The stationary housing of a revolving lathe centre wedges in a Morse 3 quill (23.825 mm at the gauge line, narrowing 0.0502 per mm), in coolant; 4,000 are needed a year. Measured back from its front face, it takes an M44 × 1 cap with a 1.5 mm O-ring on a 42.6 floor at 0.4 to 2.4, a 42 mm bearing ring at 9.5 to 18.5 which the cap must slide, a 35 mm thrust bearing ending at 44, a 16 mm needle cup at 66 to 76, and at its rear face, 137, an M12 plug 14 long with a 17.5 head; the gauge line is at 62, and the turning spindle tapers from 20 at 42.3 to 12 at 65, ending at 78.1. Rollers load it sideways with 13.5 kN at 18, needles oppose with 7.3 kN at 71, thrust is 5 kN, and 60 mm diameter is the limit.

A 54 mm head on a 24 mm shank wastes bar, so I drop-forge it in 42CrMo4, turn it, harden it to 45 HRC and grind the fits. At the quill mouth the section is 23.8 over 16.5 mm: 13.5 kN × 44 mm / 1,020 mm³ = 582 MPa, against a yield near 1,300. A 5 mm fillet eases the neck into the head.

The bores step down from the mouth, so one holding by the taper reaches both bearing seats and the floor. The 45 mm gland squeezes the O-ring by a fifth. The 42 mm seat runs on to 24, leaving the ring 5.5 mm before any shoulder. The chamber is 35.5 mm, loose enough for the thrust washer to centre itself on the balls. A funnel of 10° a side clears the spindle by 0.4 mm. The needle seat is 15.98 mm for a press fit, with a lead-in in front and a run-out behind for wheel and puller. Two 60° seats, one in the chamber floor and one at the rear end, carry the body while its taper is ground.

The part in OpenSCAD (millimetres):

```openscad
// Body.

$fn = 192;

ROLLER_D = 42;
MID_D = 16;
NEEDLE_W = 10;
CUP_TIGHT = 0.02;
EDGE = 0.3;  // broken edges
HEAD_D = 54;
HEAD_L = 51;
SHOULDER_R = 7;
MOUTH_D = 48;
HEAD_CONE_L = 20;
NECK_D = 23.5;
NECK_L = 6;
NECK_R = 5;
// Morse 3, DIN 228 form A
GAUGE_D = 23.825;
GAUGE_L = 81;
SHANK_L = 86;
TAPER = 0.0502;
END_CHAMFER_L = 1;
END_CHAMFER_H = 0.6;
// squeezes the O-ring by a fifth
GLAND_D = 45;
GLAND_L = 2.5;
GLAND_ANGLE = 60;
CAP_THREAD = 44;
SPIGOT_L = 9;
// thread relief
RELIEF_W = 2;
BODY_RELIEF_D = 44.2;
SEAT_END_Z = 24;
// the housing washer centres itself on the balls
CHAMBER_D = 35.5;
FLOOR_Z = 44;
FUNNEL_D = 19.5;  // clears the conical tail
// the needle cup passes freely to its seat, just inside the quill
MID_WAY_D = 16.5;
MID_Z = 66;
// behind the cup, for the wheel and for a puller's claws
RUN_OUT_D = 16.3;
RUN_OUT_L = 3;
PLUG_THREAD = 12;
PLUG_CORE_D = 10.2;
TAPPED_L = 20;
// keeps that thread off the centre seat, as in DIN 332 form D
SINK_D = 13;
SINK_L = 3.5;
// 60 degree seats on which the taper is ground
HEAD_CENTRE_D = 22;
TAIL_CENTRE_D = 15;
TIP_ANGLE = 60;
// DIN 509 form E
UNDERCUT_W = 2.5;
UNDERCUT_H = 0.3;
UNDERCUT_R = 0.6;
// steps, lead-ins and the conical tail
RAMP_ANGLE = 30;
LEAD_ANGLE = 15;
TAIL_ANGLE = 10;
OVERRUN = 1;  // of journal and seat past the needle bearing
PLUG_HEAD_L = 6;
CARBIDE_ANGLE = 140;
EPS = 0.01;

// Length of a cone between two diameters.
function cone_l(large_d, small_d, half_angle) = (large_d - small_d) / 2 / tan(half_angle);

LEAD_L = cone_l(2 * EDGE, 0, LEAD_ANGLE);
RAMP_L = cone_l(2 * EDGE, 0, RAMP_ANGLE);
FUNNEL_Z = FLOOR_Z + cone_l(HEAD_CENTRE_D, FUNNEL_D, TIP_ANGLE / 2);
WAY_Z = FUNNEL_Z + cone_l(FUNNEL_D, MID_WAY_D, TAIL_ANGLE);
MID_SEAT_D = MID_D - CUP_TIGHT;
WAY_END_Z = MID_Z - cone_l(MID_WAY_D, MID_SEAT_D, LEAD_ANGLE);
RUN_OUT_Z = MID_Z + NEEDLE_W + OVERRUN;
BORE_END_Z = RUN_OUT_Z + RUN_OUT_L + cone_l(RUN_OUT_D, 0, CARBIDE_ANGLE / 2);
NEEDLE_SEAT = [
    [MID_WAY_D, WAY_END_Z], [MID_SEAT_D, MID_Z], [MID_SEAT_D, RUN_OUT_Z],
    [RUN_OUT_D, RUN_OUT_Z + cone_l(RUN_OUT_D, MID_SEAT_D, LEAD_ANGLE)],
    [RUN_OUT_D, RUN_OUT_Z + RUN_OUT_L]
];
TAPER_Z = HEAD_L + NECK_L;
GAUGE_Z = TAPER_Z + SHANK_L - GAUGE_L;
BODY_L = TAPER_Z + SHANK_L - PLUG_HEAD_L;
TAPER_END_Z = BODY_L - END_CHAMFER_L;

// Diameter of the Morse taper at a place on the body.
function taper_d(z) = GAUGE_D - TAPER * (z - GAUGE_Z);

NECK_END_Z = TAPER_Z - cone_l(taper_d(TAPER_Z), NECK_D, RAMP_ANGLE);
MOUTH_ANGLE = atan((HEAD_D - MOUTH_D) / 2 / HEAD_CONE_L);

// Corners (diameter, z) along an arc whose centre lies at diameter d and height z.
function arc(d, z, r, from, to, steps = 24) = [
    for (i = [0:steps])
        let (a = from + (to - from) * i / steps)
            [d + 2 * r * cos(a), z + r * sin(a)]
];

// Corners from a bore's diameter into the undercut at a shoulder further along z.
function undercut(d, z) =
    let (root_d = d + 2 * UNDERCUT_H) [
        [d, z - UNDERCUT_W],
        [root_d, z - UNDERCUT_W + LEAD_L],
        each arc(root_d - 2 * UNDERCUT_R, z - UNDERCUT_R, UNDERCUT_R, 0, 90)
    ];

// A turned shape, from corners (diameter, z).
module turned(corners) {
    rotate_extrude()
        polygon([for (c = corners) [c[0] / 2, c[1]]]);
}

// head, neck and Morse taper
module blank() {
    turned([
        [0, 0], [MOUTH_D - 2 * EDGE, 0],
        [MOUTH_D + 2 * EDGE * sin(MOUTH_ANGLE), EDGE * cos(MOUTH_ANGLE)],
        [HEAD_D, HEAD_CONE_L],
        each arc(HEAD_D - 2 * SHOULDER_R, HEAD_L - SHOULDER_R, SHOULDER_R, 0, 90),
        each arc(NECK_D + 2 * NECK_R, HEAD_L + NECK_R, NECK_R, 270, 180),
        [NECK_D, NECK_END_Z], [taper_d(TAPER_Z), TAPER_Z],
        [taper_d(TAPER_END_Z), TAPER_END_Z],
        [taper_d(TAPER_END_Z) - 2 * END_CHAMFER_H, BODY_L],
        [0, BODY_L]
    ]);
}

// O-ring gland, cap thread, its relief, bearing seat and thrust chamber
module head_bore() {
    turned([
        [0, -EPS], [GLAND_D + 2 * EDGE, -EPS],
        [GLAND_D + 2 * EDGE, 0], [GLAND_D, RAMP_L], [GLAND_D, GLAND_L],
        [CAP_THREAD, GLAND_L + cone_l(GLAND_D, CAP_THREAD, GLAND_ANGLE)],
        [CAP_THREAD, SPIGOT_L - RELIEF_W],
        [BODY_RELIEF_D, SPIGOT_L - RELIEF_W], [BODY_RELIEF_D, SPIGOT_L],
        [ROLLER_D + 2 * EDGE, SPIGOT_L], [ROLLER_D, SPIGOT_L + RAMP_L],
        each undercut(ROLLER_D, SEAT_END_Z),
        [CHAMBER_D, SEAT_END_Z],
        each undercut(CHAMBER_D, FLOOR_Z),
        [0, FLOOR_Z]
    ]);
}

// centre seat, funnel, and the needle seat between its lead-in and its run-out
module needle_bore() {
    turned([
        [0, FLOOR_Z - EPS], [HEAD_CENTRE_D, FLOOR_Z - EPS],
        [HEAD_CENTRE_D, FLOOR_Z], [FUNNEL_D, FUNNEL_Z], [MID_WAY_D, WAY_Z],
        each NEEDLE_SEAT,
        [0, BORE_END_Z]
    ]);
}

// plug thread behind the other centre seat
module plug_bore() {
    turned([
        [0, RUN_OUT_Z], [PLUG_CORE_D, RUN_OUT_Z],
        [PLUG_CORE_D, BODY_L - TAPPED_L], [PLUG_THREAD, BODY_L - TAPPED_L],
        [PLUG_THREAD, BODY_L - SINK_L], [SINK_D, BODY_L - SINK_L],
        [SINK_D, BODY_L - cone_l(TAIL_CENTRE_D, SINK_D, TIP_ANGLE / 2)],
        [TAIL_CENTRE_D, BODY_L], [TAIL_CENTRE_D, BODY_L + EPS],
        [0, BODY_L + EPS]
    ]);
}

difference() {
    blank();
    head_bore();
    needle_bore();
    plug_bore();
}
```
